- Carries one motor at the end of a quadcopter's arm and houses its speed controller. Datum: motor axis at the height of the arm's axis, x outward.
- Arm: round tube, 25 mm outside and 23 mm inside, ending at x = -43. A level 2.5 mm cross hole goes through it at x = -52.
- Motor on top: M3 holes on 16, 19, 25 or 30 mm circles; 15 N upward.
- Controller: 50 x 25 x 12 mm, needs air. Motor leads come down to it; its supply and signal leads go on into the tube.
- Underneath, a flat 1.5 mm cover with four M2.5 screws on a 38 mm square closes the housing.
- The motor face must stay level, yet the owner must be able to take the unit off the arm with hand tools.
- Outdoors, on damp grass and grit. 1,000 a year.

One block of aluminium 6061-T6 does both jobs. A thousand a year suits milling from billet, and the thin collar would need machining in any case.

The motor sits on a 2.5 mm deck with a 10 mm centre hole and four radial slots that span all the circles. Below it, 2 mm walls enclose a cavity 15 mm deep, with 31 mm between the cover's bosses. Eight slots in each flank let air through. Motor leads drop through an 8 x 20 mm window; the others leave by a 12 mm hole into the tube.

The tube slides 20 mm into a 25.1 mm bore, up to a shoulder. The collar is slit underneath, and a cut half way round its root frees two jaws, which two M2.5 screws draw shut. A spring pin through the cross hole keeps the face level if the grip relaxes.

At the root cut only a half ring 1.45 mm thick remains. Alone, it would see 15 x 49 x 8.5 / 1,009 = 6 MPa.

The part in FreeCAD (millimetres):

```python
"""Motor pod."""

import math
import FreeCAD as App
import Part
from FreeCAD import Vector

M3_CLEAR = 3.2
M25 = 2.5
M25_CLEAR = 2.8
LEAD_IN = 0.4
PIN_D = 2.5
PIN_FROM_END = 9  # of the tube, which stands on its shoulder
TUBE_D = 25
TUBE_BORE = TUBE_D + 0.1  # the collar slips over stock 25 mm tube at its upper limit
SLIT = 1.5  # along the collar and half way round its root, which frees two jaws
SHEET = 1.5
POD_WIDTH, POD_DEPTH, POD_WALL, POD_DECK, POD_BEVEL = 58, 19, 2, 2.5, 0.5
POD_NOSE_R, POD_FLANK_R, POD_CHEEK_R, POD_WAIST_R = 31.5, 40, 20, 35
NECK_WIDTH, NECK_X = 29, -48
COLLAR_D, COLLAR_X, COLLAR_ROOT_X, COLLAR_COVE_R = 28, -63, -41, 4
COLLAR_BLEND_R = 3.2  # cutter radius where the collar meets neck and lug
POD_SHOULDER_X, POD_WIRE_D = -43, 12
CAVITY_X, CAVITY_CORNER_R, BOSS_R = -38, 3.2, 3.5
POD_LUG_WIDTH, POD_LUG_Z, LUG_CORNER_R = 10, -20.5, 1.5
KEEL_Z = -14.5  # flat under the collar, behind the lug
COLLAR_SCREW_X, COLLAR_SCREW_Z = (-59.5, -53), -17.5
POD_PIN_X = POD_SHOULDER_X - PIN_FROM_END
MOTOR_HOLE_D, MOTOR_SLOT_RADII = 10, (8, 16)  # M3 motor patterns of 16, 19, 25 and 30 mm
COOLING_HOLE_D, COOLING_HOLE_AT = 9.5, 18
WINDOW, WINDOW_X, WINDOW_R = (8, 20), -32, 3.5
COVER_PITCH, COVER_SINK_D, COVER_SINK_DEPTH = 38, 4, 10
VENTS, VENT, VENT_PITCH, VENT_FLOOR_Y = 8, (11, 2.5), 4, 20
POD_TOP = POD_DEPTH / 2
POD_RIM = SHEET - POD_TOP

# Centres of the plan's arcs, on its +Y side
NOSE = Vector(0, 0, 0)
FLANK = Vector(0, POD_WIDTH / 2 - POD_FLANK_R, 0)
WAIST_Y = NECK_WIDTH / 2 + POD_WAIST_R
WAIST = Vector(-math.sqrt((POD_FLANK_R + POD_WAIST_R) ** 2 - (WAIST_Y - FLANK.y) ** 2), WAIST_Y, 0)


def towards(start, target, distance):
    """The point at a distance from start on the ray through target."""
    return start + (target - start).normalize() * distance


def crossing(a, radius_a, b, radius_b):
    """Where circles about a and b cross, on the left of the way from a to b."""
    span = (b - a).Length
    way = (b - a).normalize()
    along = (radius_a**2 - radius_b**2 + span**2) / (2 * span)
    across = math.sqrt(radius_a**2 - along**2)
    return a + way * along + Vector(-way.y, way.x, 0) * across


def arc(centre, start, end):
    """The shorter arc about centre from start to end."""
    middle = (start - centre) + (end - centre)
    return Part.Arc(start, centre + middle.normalize() * (start - centre).Length, end).toShape()


def mirrored(points):
    """The points across the X axis, in reverse order."""
    return [None if p is None else Vector(p.x, -p.y, 0) for p in reversed(points)]


def symmetric_face(apex, points, centres):
    """A face symmetric about X: an arc over the apex, then arcs about the centres, or lines for None, to a straight end."""
    ring = points + mirrored(points)
    edges = [Part.Arc(ring[-1], apex, ring[0]).toShape()]
    for centre, start, end in zip(centres + [None] + mirrored(centres), ring, ring[1:]):
        edges.append(Part.makeLine(start, end) if centre is None else arc(centre, start, end))
    return Part.Face(Part.Wire(edges))


def slot(length, width, height):
    """A slot of this overall length along X, standing on XY."""
    r = width / 2
    x = length / 2 - r
    edges = [
        Part.makeLine(Vector(-x, -r, 0), Vector(x, -r, 0)),
        Part.Arc(Vector(x, -r, 0), Vector(x + r, 0, 0), Vector(x, r, 0)).toShape(),
        Part.makeLine(Vector(x, r, 0), Vector(-x, r, 0)),
        Part.Arc(Vector(-x, r, 0), Vector(-x - r, 0, 0), Vector(-x, -r, 0)).toShape(),
    ]
    return Part.Face(Part.Wire(edges)).extrude(Vector(0, 0, height))


def motor_cross(hole_d, radii):
    """A centre hole with four radial M3 slots on the diagonals."""
    cross = [Part.makeCylinder(hole_d / 2, POD_TOP)]
    for angle in (45, 135, 225, 315):
        radial = slot(radii[1] - radii[0] + M3_CLEAR, M3_CLEAR, POD_TOP)
        radial.translate(Vector(sum(radii) / 2, 0, 0))
        radial.rotate(Vector(0, 0, 0), Vector(0, 0, 1), angle)
        cross.append(radial)
    return cross


def pod_outline():
    """The pod's pear-shaped plan: a round nose, two flatter flanks and a waisted neck."""
    cheek = crossing(NOSE, POD_NOSE_R - POD_CHEEK_R, FLANK, POD_FLANK_R - POD_CHEEK_R)
    points = [
        towards(NOSE, cheek, POD_NOSE_R),
        towards(FLANK, cheek, POD_FLANK_R),
        towards(FLANK, WAIST, POD_FLANK_R),
        Vector(WAIST.x, NECK_WIDTH / 2, 0),
        Vector(NECK_X, NECK_WIDTH / 2, 0),
    ]
    return symmetric_face(Vector(POD_NOSE_R, 0, 0), points, [cheek, FLANK, WAIST, None])


def pod_cavity():
    """Room for a speed controller, round the four bosses of the cover's screws."""
    nose_r, flank_r, waist_r = POD_NOSE_R - POD_WALL, POD_FLANK_R - POD_WALL, POD_WAIST_R + POD_WALL
    front = Vector(COVER_PITCH / 2, COVER_PITCH / 2, 0)
    rear = Vector(-COVER_PITCH / 2, COVER_PITCH / 2, 0)
    # Centres of the rounded corners, from the nose to the neck
    gap = BOSS_R + CAVITY_CORNER_R
    corner_1 = crossing(front, gap, NOSE, nose_r - CAVITY_CORNER_R)
    corner_2 = crossing(FLANK, flank_r - CAVITY_CORNER_R, front, gap)
    corner_3 = crossing(rear, gap, FLANK, flank_r - CAVITY_CORNER_R)
    # The rear boss has a short straight side towards the neck
    outward = Vector(-1, 1, 0).normalize()
    sideways = Vector(-1, -1, 0).normalize()
    reach = waist_r + CAVITY_CORNER_R
    to_waist = WAIST - (rear + sideways * gap)
    straight = to_waist.dot(outward) - math.sqrt(reach**2 - to_waist.dot(sideways) ** 2)
    corner_4 = rear + sideways * gap + outward * straight
    x = CAVITY_X + CAVITY_CORNER_R
    corner_5 = Vector(x, WAIST.y - math.sqrt(reach**2 - (x - WAIST.x) ** 2), 0)
    points = [
        towards(NOSE, corner_1, nose_r),
        towards(front, corner_1, BOSS_R),
        towards(front, corner_2, BOSS_R),
        towards(FLANK, corner_2, flank_r),
        towards(FLANK, corner_3, flank_r),
        towards(rear, corner_3, BOSS_R),
        rear + sideways * BOSS_R,
        rear + sideways * BOSS_R + outward * straight,
        towards(WAIST, corner_4, waist_r),
        towards(WAIST, corner_5, waist_r),
        Vector(CAVITY_X, corner_5.y, 0),
    ]
    centres = [corner_1, front, corner_2, FLANK, corner_3, rear, None, corner_4, WAIST, corner_5]
    return symmetric_face(Vector(nose_r, 0, 0), points, centres)


def pod_deck_openings():
    openings = motor_cross(MOTOR_HOLE_D, MOTOR_SLOT_RADII)
    for x, y in ((0, -COOLING_HOLE_AT), (COOLING_HOLE_AT, 0), (0, COOLING_HOLE_AT)):
        openings.append(Part.makeCylinder(COOLING_HOLE_D / 2, POD_TOP, Vector(x, y, 0)))
    window = Part.makeBox(*WINDOW, POD_TOP, Vector(WINDOW_X - WINDOW[0] / 2, -WINDOW[1] / 2, 0))
    uprights = [e for e in window.Edges if abs(e.CenterOfMass.z - POD_TOP / 2) < 0.01]
    openings.append(window.makeFillet(WINDOW_R, uprights))
    return openings


def collar_section(neck=False):
    """The collar and its pinch lug across the tube, alone or blended into the neck."""
    # Drawn with the collar's top on +X, then stood up
    axis = Vector(0, 0, 0)
    r = COLLAR_D / 2
    reach = r + COLLAR_BLEND_R
    side = POD_LUG_WIDTH / 2
    blend_y = side + COLLAR_BLEND_R
    blend = Vector(-math.sqrt(reach**2 - blend_y**2), blend_y, 0)
    lug_corner = Vector(POD_LUG_Z + LUG_CORNER_R, side - LUG_CORNER_R, 0)
    points = [
        towards(axis, blend, r),
        Vector(blend.x, side, 0),
        Vector(lug_corner.x, side, 0),
        Vector(POD_LUG_Z, lug_corner.y, 0),
    ]
    centres = [blend, None, lug_corner]
    if neck:
        height = POD_TOP + COLLAR_BLEND_R
        y = math.sqrt(reach**2 - height**2)
        upper, lower = Vector(height, y, 0), Vector(-height, y, 0)
        points = [
            towards(axis, upper, r),
            Vector(POD_TOP, y, 0),
            Vector(-POD_TOP, y, 0),
            towards(axis, lower, r),
        ] + points
        centres = [upper, None, lower, axis] + centres
    section = symmetric_face(Vector(r, 0, 0), points, centres)
    section.rotate(Vector(0, 0, 0), Vector(0, 1, 0), -90)
    return section


def collar_length(start_x, end_x, neck=False):
    """A length of the collar along the tube."""
    section = collar_section(neck)
    section.translate(Vector(start_x, 0, 0))
    return section.extrude(Vector(end_x - start_x, 0, 0))


# Body and collar
plan = pod_outline()
plan.translate(Vector(0, 0, -POD_TOP))
body = plan.extrude(Vector(0, 0, POD_DEPTH))
rim = [e for e in body.Edges if e.CenterOfMass.z > POD_TOP - 0.01 and e.CenterOfMass.x > NECK_X + 0.01]
body = body.makeChamfer(POD_BEVEL, rim)
root = collar_length(NECK_X, COLLAR_ROOT_X, neck=True)
root = root.cut(
    Part.makeBox(
        COLLAR_ROOT_X - NECK_X, NECK_WIDTH, POD_DEPTH, Vector(NECK_X, -NECK_WIDTH / 2, KEEL_Z - POD_DEPTH)
    )
)
collar = collar_length(COLLAR_X, NECK_X)

# Cove from the deck up to the collar
corner = Vector(COLLAR_ROOT_X, -NECK_WIDTH / 2, POD_TOP)
cove_end = corner + Vector(COLLAR_COVE_R, 0, 0)
cove_top = corner + Vector(0, 0, COLLAR_COVE_R)
cove_centre = corner + Vector(COLLAR_COVE_R, 0, COLLAR_COVE_R)
cove_edges = [
    Part.makeLine(corner, cove_end),
    arc(cove_centre, cove_end, cove_top),
    Part.makeLine(cove_top, corner),
]
cove = Part.Face(Part.Wire(cove_edges)).extrude(Vector(0, NECK_WIDTH, 0))
cove = cove.common(collar_length(COLLAR_ROOT_X, COLLAR_ROOT_X + COLLAR_COVE_R, neck=True))

pod = body.fuse(root).removeSplitter()
pod = pod.fuse(collar).removeSplitter()
pod = pod.fuse(cove).removeSplitter()

# Seat of the cover, cavity and deck
pod = pod.cut(
    Part.makeBox(2 * POD_WIDTH, 2 * POD_WIDTH, SHEET, Vector(COLLAR_ROOT_X, -POD_WIDTH, POD_RIM - SHEET))
)
cavity = pod_cavity()
cavity.translate(Vector(0, 0, POD_TOP - POD_DECK))
pod = pod.cut(cavity.extrude(Vector(0, 0, -POD_DEPTH)))
for opening in pod_deck_openings():
    pod = pod.cut(opening)
for x in (-COVER_PITCH / 2, COVER_PITCH / 2):
    for y in (-COVER_PITCH / 2, COVER_PITCH / 2):
        top = Vector(x, y, POD_TOP)
        pod = pod.cut(Part.makeCylinder(COVER_SINK_D / 2, COVER_SINK_DEPTH, top, Vector(0, 0, -1)))
        pod = pod.cut(Part.makeCylinder(M25 / 2, POD_DEPTH + 1, top, Vector(0, 0, -1)))

# Vents in both flanks
for y in (VENT_FLOOR_Y, -VENT_FLOOR_Y - POD_WIDTH / 2):
    for i in range(VENTS):
        vent = slot(*VENT, POD_WIDTH / 2)
        x = (i - (VENTS - 1) / 2) * VENT_PITCH
        # Length along Z, depth along Y
        vent.Placement = App.Placement(Vector(x, y, 0), App.Rotation(Vector(1, 1, 1), 240))
        pod = pod.cut(vent)

# Bore for 25 mm tube, and the wires' way through its shoulder
mouth = Vector(COLLAR_X, 0, 0)
along = Vector(1, 0, 0)
pod = pod.cut(Part.makeCylinder(TUBE_BORE / 2, POD_SHOULDER_X - COLLAR_X, mouth, along))
pod = pod.cut(Part.makeCone(TUBE_BORE / 2 + LEAD_IN, TUBE_BORE / 2, LEAD_IN, mouth, along))
pod = pod.cut(Part.makeCylinder(POD_WIRE_D / 2, CAVITY_X - COLLAR_X + 1, mouth, along))

# Slit, relief cut, pinch screws and cross pin
pod = pod.cut(Part.makeBox(NECK_X - COLLAR_X, SLIT, COLLAR_D, Vector(COLLAR_X, -SLIT / 2, -COLLAR_D)))
pod = pod.cut(Part.makeBox(SLIT, POD_WIDTH, COLLAR_D, Vector(NECK_X - SLIT, -POD_WIDTH / 2, -COLLAR_D)))
for x in COLLAR_SCREW_X:
    head = Vector(x, POD_LUG_WIDTH / 2, COLLAR_SCREW_Z)
    pod = pod.cut(Part.makeCylinder(M25_CLEAR / 2, POD_LUG_WIDTH / 2, head, Vector(0, -1, 0)))
    pod = pod.cut(Part.makeCylinder(M25 / 2, POD_LUG_WIDTH + 1, head, Vector(0, -1, 0)))
pod = pod.cut(Part.makeCylinder(PIN_D / 2, POD_WIDTH, Vector(POD_PIN_X, -POD_WIDTH / 2, 0), Vector(0, 1, 0)))

result = pod.removeSplitter()
Part.show(result)
```
